- Upright side member of a glazed service door in a machine guard. Each door has two, and any stile should fit either side of any door.
- The opening is 1,890 mm high, and the door needs 4 mm free at each end. Heights are from the opening's bottom.
- Four crossbars of 40 × 40 slotted aluminium profile butt against it, with M8 threads in their ends, at 24, 502, 980 and 1,866 mm.
- 5 mm panes sit between them in rubber edging, 9 mm thick and up to 12 mm deep.
- Hinges are centred at 250 and 1,640 mm. Each puts one M8 screw in the stile, 18 mm above or below that centre, depending on the door's hand.
- Screw heads may not stand out at the door's edge.
- The door weighs about 16 kg.
- Number needed: 144 a year.

Panes, hinges and crossbars all suit a stock 40 × 40 profile with 8 mm slots. The slots are 12 deep and hold the pane's edging with no extra beading. It's 6063, sawn to 1,882, which leaves the 4 mm at each end.

Four 9 mm cross holes take the screws into the crossbars. Their counterbores are 15 wide and 12 deep, down to the slot's floor, so the heads disappear.

The hinges could hang on slot nuts, but those can slip under a door's weight. I tap M8 straight through the core instead. The profile's own centre bore crosses these threads and leaves about 9 mm of full thread in the 16 mm core, ample for half of 160 N.

Threads lie both above and below each hinge centre. At most one of each pair is used, but every stile then fits a left or a right door.

CAD program (build123d, mm):

```python
"""Door stile, lying down: x is the height from the opening's bottom, and z points out of the door's edge."""

from build123d import *

RIGHT = (1, 0, 0)
LEFT = (-1, 0, 0)
BACK = (0, 1, 0)
UP = (0, 0, 1)
BOTH = (-1, 1)
PITCH = {3: 0.5, 4: 0.7, 5: 0.8, 6: 1, 8: 1.25, 10: 1.5, 12: 1.75, 16: 2}
TAP_DRILL = {3: 2.5, 4: 3.3, 5: 4.2, 6: 5, 8: 6.8, 10: 8.5, 12: 10.2, 16: 14}
CLEARANCE = {3: 3.4, 4: 4.5, 5: 5.5, 6: 6.6, 8: 9, 10: 11, 12: 13.5}
COUNTERBORE = {3: 6.5, 4: 8, 5: 9.5, 6: 11, 8: 15, 10: 18, 12: 20}
EDGE_BREAK = 0.3
PROFILE = 40
SLOT_W = 8.3
SLOT_DEPTH = 12
STILE_L = 1890
DOOR_GAP = 4
DOOR_RAILS = (24, 502, 980, 1866)
HINGES_Z = (250, 1640)
HINGE_LEAF = (38, 36)


def symmetric(half):
    return half + [(-p[0], *p[1:]) for p in reversed(half)]


def outline(points, plane=Plane.XY):
    """A closed sketch; a third number rounds that corner."""
    with BuildSketch(plane) as sketch:
        Polygon(*[p[:2] for p in points], align=None)
        for x, y, radius in (p for p in points if len(p) == 3):
            fillet(sketch.vertices().sort_by_distance((x, y, 0))[0], radius)
    return sketch.sketch


def faces_at(points, out):
    return Locations(*[Plane(p, z_dir=out).location for p in points])


def drilled(points, out, d, depth):
    """Holes into the face that looks along out."""
    with faces_at(points, out):
        Cylinder(d / 2, depth, align=(Align.CENTER, Align.CENTER, Align.MAX), mode=Mode.SUBTRACT)


def tapped(points, out, size, depth, through=False):
    drilled(points, out, size, depth)
    if not through:
        drilled(points, out, TAP_DRILL[size], depth + 2.5 * PITCH[size])


def screw_holes(points, out, size, depth, sink=0):
    drilled(points, out, CLEARANCE[size], depth)
    if sink:
        drilled(points, out, COUNTERBORE[size], sink)


def profile_outline():
    h, lip, floor = PROFILE / 2, PROFILE / 2 - 4, PROFILE / 2 - SLOT_DEPTH
    face = symmetric([(h - 1.5, h), (SLOT_W / 2, h), (SLOT_W / 2, lip), (10, lip), (10, floor + 5), (5, floor)])
    return [(x * c - y * s, x * s + y * c) for c, s in ((1, 0), (0, 1), (-1, 0), (0, -1)) for x, y in face]


def profile(x0, x1, tapped_ends=()):
    with BuildSketch(Plane.YZ.offset(x0)) as section:
        add(outline(profile_outline()))
        Circle(TAP_DRILL[8] / 2, mode=Mode.SUBTRACT)
    bar = extrude(section.sketch, x1 - x0, dir=RIGHT)
    chamfer(bar.edges().filter_by(Axis.X, reverse=True), EDGE_BREAK)  # the sawn ends are deburred by hand where no program does it
    for out in tapped_ends:
        tapped([(x0 if out == LEFT else x1, 0, 0)], out, 8, 22, through=True)


def cross_holes(xs):
    screw_holes([(x, 0, PROFILE / 2) for x in xs], UP, 8, PROFILE, SLOT_DEPTH)


def slot_threads(xs, out):
    """M8 through the core, in the floor of the slot that looks along out. The core's bore crosses it, and leaves 9 mm of full thread."""
    tapped([(x, out[1] * PROFILE / 2, out[2] * PROFILE / 2) for x in xs], out, 8, PROFILE, through=True)


def either_side(middles, span):
    return [x + s * span / 2 for x in middles for s in BOTH]


with BuildPart() as stile:
    profile(DOOR_GAP, STILE_L - DOOR_GAP)
    cross_holes(DOOR_RAILS)
    slot_threads(either_side(HINGES_Z, HINGE_LEAF[1]), BACK)

result = stile.part
```
